Dust and splashes must stay out of the gap between a robot's housing and the link that turns against it at 120°/s. One part is to seal this gap.

1. The housing offers a flat, greased aluminium face from Ø166.2 to Ø180; distances count from it.
2. The link is an aluminium socket that ends 1.2 mm from the face. It has a Ø168 rebate from there to 4 mm.
3. An elastic band on the link grips whatever lies inside it at Ø176. Its soft rib stands in the rebate, reaches to 1.4 mm from the face when free, and should be pressed back by about half a millimetre.
4. The part must stay centred on the link and turn with it, from 5 to 40 °C; it is fitted at 20 °C.
5. 1,600 a year.

The ring has to be thicker than the 1.2 mm gap, or it would slip off the rebate that centres it. Sheet of 2 mm leaves 0.8 mm on the rebate and presses the rib back by 0.6 mm, which is the spring that holds the ring to the face.

Acetal slides well on greased aluminium, at only 0.18 m/s here, and hardly swells in damp. It does shrink more than the socket: at 5 °C about 0.11 mm more in radius. The bore is therefore Ø168.6, with 0.3 mm of radial play. The outside is Ø176, where the band grips it, so the ring is 3.7 mm wide and stays within the housing's flat face.

A flat ring of even thickness is simply laser cut from sheet, with no mould.

The part in build123d (millimetres):

```python
"""Large slide ring."""

import math
from dataclasses import dataclass
from types import SimpleNamespace as Sizes
from build123d import *

@dataclass(frozen=True)
class Screws:
    """A circle of screws: thread, length, count, bolt circle, first angle, tapped depth, counterbore depth, and the step if they are not evenly spaced."""

    m: float
    length: int
    count: int
    circle: float
    start: float = 0
    tapped: float = 0
    sink: float = 0
    step: float = 0

    @property
    def angles(self):
        return [self.start + k * (self.step or 360 / self.count) for k in range(self.count)]

    @property
    def spots(self):
        return [polar(self.circle / 2, angle) for angle in self.angles]


def polar(radius, angle):
    return radius * math.cos(math.radians(angle)), radius * math.sin(math.radians(angle))


SEAM = 1.2  # turning gap between a housing and the next link
SLIDE_RING_THICK, SLIDE_RING_PLAY = 2, 0.3  # its play on the socket's rebate is radial
REBATE = 4
BAND_THICK = 2
HEAD_SINK = 0.4  # a wrist socket's key pin lies below the band's seat
DRAW = 0.3  # a set screw stands this much nearer the socket's floor than its conical seat
RIM_PLAY = 0.05  # radial, of an output flange in its socket and a drive carrier in its land: H8/f7
SHIELD_STEP = 3
SEAL_WIDTH, SEAL_LAND = 4, 1
ROTOR_OVERHANG = 1  # magnets beyond the stack
SHIM, END_FLOAT, REAR_LIP = 0.2, 0.05, 1.25  # behind the rear ball bearing
DISC_HUB, DISC_FLOAT = 0.5, 1  # the brake disc's hub above the carrier, and its free travel on the flats
RING_GROOVE = 2
BOARD_THICK = 1.6
SENSOR_HEIGHT, SENSOR_GAP = 0.9, 0.4
DISH, RING_LIFT, OUTPUT_RING_THICK = 2, 0.5, 2.7  # the motor ring's floor, and the output's ring over it
SETTING_SHIM, SHIM_POCKET = 0.5, 1.2  # DIN 988 shims, picked from 0 to 1 thick, set the sensors' gap; their room under the output's ring
TOP_STANDOFF = 15
DECK_THICK = 4.5
DECK_RECESS = 1
DECK_RELIEF = 0.6
BOSS_HEIGHT = 2.5
PLATE_THICK = 1.5
PILLAR_START, PILLAR_STEP = 90, 112.5  # pillars under the drive carrier, between the gear's screws


def code_track(sensor, pole, pairs, apart):
    """A nonius ring to suit its sensor: the pole width and the pole pairs give the master track, and the chip stands between that and the inner track."""
    master = 2 * pairs * pole / math.pi
    return Sizes(sensor=sensor, pole=pole, pairs=pairs, outer=round(master + 4), reader=(master - apart) / 2, bits=14 + round(math.log2(pairs)))


ARM_KIT = Sizes(
    name="Arm", journal=50, bearing=65, bearing_width=7, bearing_number=6810, abutment=54, lip=57.5, seal=60,
    shaft_bore=32, brake_seat=45, flats=42, tube=28, tube_seat=25, tube_bore=20, support=32, support_number=6705, nut=31,
    motor_code=code_track("iC-MU200", 2, 64, 4), output_code=code_track("iC-MU", 1.28, 64, 3.6), ring_screws=Screws(2.5, 6, 3, 38.5, 90, tapped=5),
    board=142, board_hole=34, notch=120, notch_widths=(16, 28, 10), reader=104, reader_screws=Screws(3, 5, 3, 94, 90), stack_circle=76,
    heat_pad=(84, 11), heat_pad_at=-40.5, post_circle=132, plate_standoff=20, lead_hole=13, felt=33.4,
    ring_shim=35, windows=("J1", "J2"), tail_room=5,
    red_ring=(122, 146), bearing_grams=(28, 24), support_grams=(4, 3), ring_grams=(135, 38))


class Size:
    """One size of joint: its bought units, its screws, and the heights along its axis that follow from them."""

    def __init__(self, **sizes):
        vars(self).update(sizes)
        kit, gear, motor = self.kit, self.gear, self.motor
        self.radius = self.barrel / 2
        self.seat = self.radius - BAND_THICK  # under the band
        self.face = -SEAM - self.socket  # the output's outer face
        self.throat = self.spigot / 2 - self.ledge  # cored radius behind a socket
        self.bolted = "flange_screws" in sizes
        if self.bolted:
            self.floor_bore = self.tapped_ledge.bore / 2
        else:
            self.floor_bore = self.throat
            self.screw_line = -SEAM - self.screw_edge
            self.screw_tip = self.spigot / 2 - RIM_PLAY + DRAW - 3 * self.socket_screws.m / 8
            self.pin_tip = self.seat - HEAD_SINK - self.key_pin.length
        self.cup_room = math.ceil(gear.pitch / 2 + 1.5)
        self.gear_end = self.spline_seat + gear.width
        self.boss_seat = self.gear_end - gear.length
        self.hub_top = self.boss_seat - sizes.get("friction_shim", 0)
        self.cup_pin_depth = self.cup_pins.length / 2 + 0.5
        self.shield_end = self.gear_end + self.shield_web
        self.carrier_start = self.shield_end - SHIELD_STEP
        self.front_bearing = self.gear_end + SEAL_WIDTH + SEAL_LAND
        self.shoulder = self.front_bearing + kit.bearing_width
        self.stack_start = self.shoulder + 2 + ROTOR_OVERHANG
        self.stack_end = self.stack_start + motor.stack
        self.motor_leads = self.stack_end + motor.winding / 2
        self.rear_bearing = self.stack_end + motor.winding + 1
        self.rear_lip = self.rear_bearing + kit.bearing_width + END_FLOAT + SHIM
        self.carrier_end = self.rear_lip + REAR_LIP
        self.flats_start = self.carrier_end + DISC_HUB - DISC_FLOAT
        self.journal_end = self.flats_start - 0.5
        self.brake_end = self.carrier_end + self.brake.height
        self.shaft_end = self.brake_end + 0.5
        self.output_ring = self.shaft_end + DISH + RING_LIFT
        self.ring_seat = self.output_ring + SHIM_POCKET - SETTING_SHIM  # the cable tube's shoulder
        self.encoder_board = self.output_ring + OUTPUT_RING_THICK + SENSOR_GAP + SENSOR_HEIGHT
        self.deck = self.encoder_board + BOARD_THICK - DECK_RECESS  # the drive carrier's underside
        self.deck_top = self.deck + DECK_THICK
        self.support = self.deck + DECK_RECESS + DECK_RELIEF
        self.post_foot = self.deck - self.post - SETTING_SHIM
        self.deck_screws = Screws(4, 10, 3, self.pillar_circle, PILLAR_START, step=PILLAR_STEP)
        self.drive_board = self.deck_top + BOSS_HEIGHT
        self.drive_top = self.drive_board + BOARD_THICK
        self.cable_plate = self.drive_top + kit.plate_standoff
        self.cap_boss = self.cable_plate + PLATE_THICK + TOP_STANDOFF
        self.cap_seat = self.radius - self.cap_wall - 0.15
        self.cap_screw = self.top - RING_GROOVE - 2


LARGE = Size(  # J1 and J2
    name="Large", kit=ARM_KIT, barrel=180, length=194, top=212, port=96, cap_edge=14, speed=120, rated=850,
    wall=6.5, cap_wall=3, spigot=150, socket=18, ledge=4, tapped_ledge=Sizes(bore=114, depth=24), spline_seat=56,
    land=165, shield_web=7, carrier=132, post=70, pillar_circle=150, flange_material="steel C45",
    roller=Sizes(bore=80, outer=165, width=22, pitch=124, roller=8.8, kilonewtons=50.9, grams=(1479, 1121)),
    gear=Sizes(size=50, ratio=160, outer=160, width=22, length=55.3, pitch=127, boss=80, boss_height=10, bore=40, clamp=3,
               rated=688, lasting=1096, peak=1534, grams=(1060, 420, 1180)),
    motor=Sizes(outer=126, stack=32, winding=6.5, rim=2.8, gap=99, bore=84, slots=24, poles=28,
                torque=7.1, peak=19, rpm=2400, top_rpm=3200, watts=1800, amps=35.5, grams=(930, 330, 480)),
    brake=Sizes(outer=126, height=12, torque=12, watts=14, grams=(760, 140)),
    outer_screws=Screws(5, 30, 10, 148, 22.5, tapped=16, sink=5.4), inner_screws=Screws(5, 25, 10, 97, tapped=10, sink=5.4),
    cup_screws=Screws(12, 30, 8, 60, tapped=20), cup_pins=Screws(6, 16, 2, 68, 22.5), gear_screws=Screws(8, 55, 10, 146, 4.5),
    cam_screws=Screws(4, 25, 4, 41, 45, tapped=9), brake_screws=Screws(4, 16, 3, 116, 60, sink=4),
    flange_screws=Screws(8, 25, 16, 132, 11.25, tapped=17.5, sink=8.5), key_pin=Screws(8, 20, 1, 132))


def broken(corners):
    """An outline of (r, z) corners; a third number chamfers that corner."""
    points = []
    for before, corner, after in zip([corners[-1], *corners], corners, [*corners[1:], corners[0]]):
        here = Vector(*corner[:2])
        if len(corner) == 2:
            points.append(corner)
        else:
            points += [tuple(here + (Vector(*other[:2]) - here).normalized() * corner[2])[:2] for other in (before, after)]
    return points


def half_section(corners, plane=Plane.XZ):
    """The sketch that a round piece is revolved from."""
    with BuildSketch(plane) as sketch:
        with BuildLine():
            Polyline(*broken(corners), close=True)
        make_face()
    return sketch.sketch


def ring(inner, outer, low, high, edge=0):
    """The corners of a plain ring, by its radii."""
    corners = [(inner, low), (outer, low), (outer, high), (inner, high)]
    return [(*corner, edge) if edge and corner[0] else corner for corner in corners]


def round_piece(corners):
    with BuildPart() as piece:
        revolve(half_section(corners), Axis.Z)
    return piece.part


size = LARGE

result = round_piece(ring(size.seat - REBATE + SLIDE_RING_PLAY, size.seat, 0, SLIDE_RING_THICK))
```
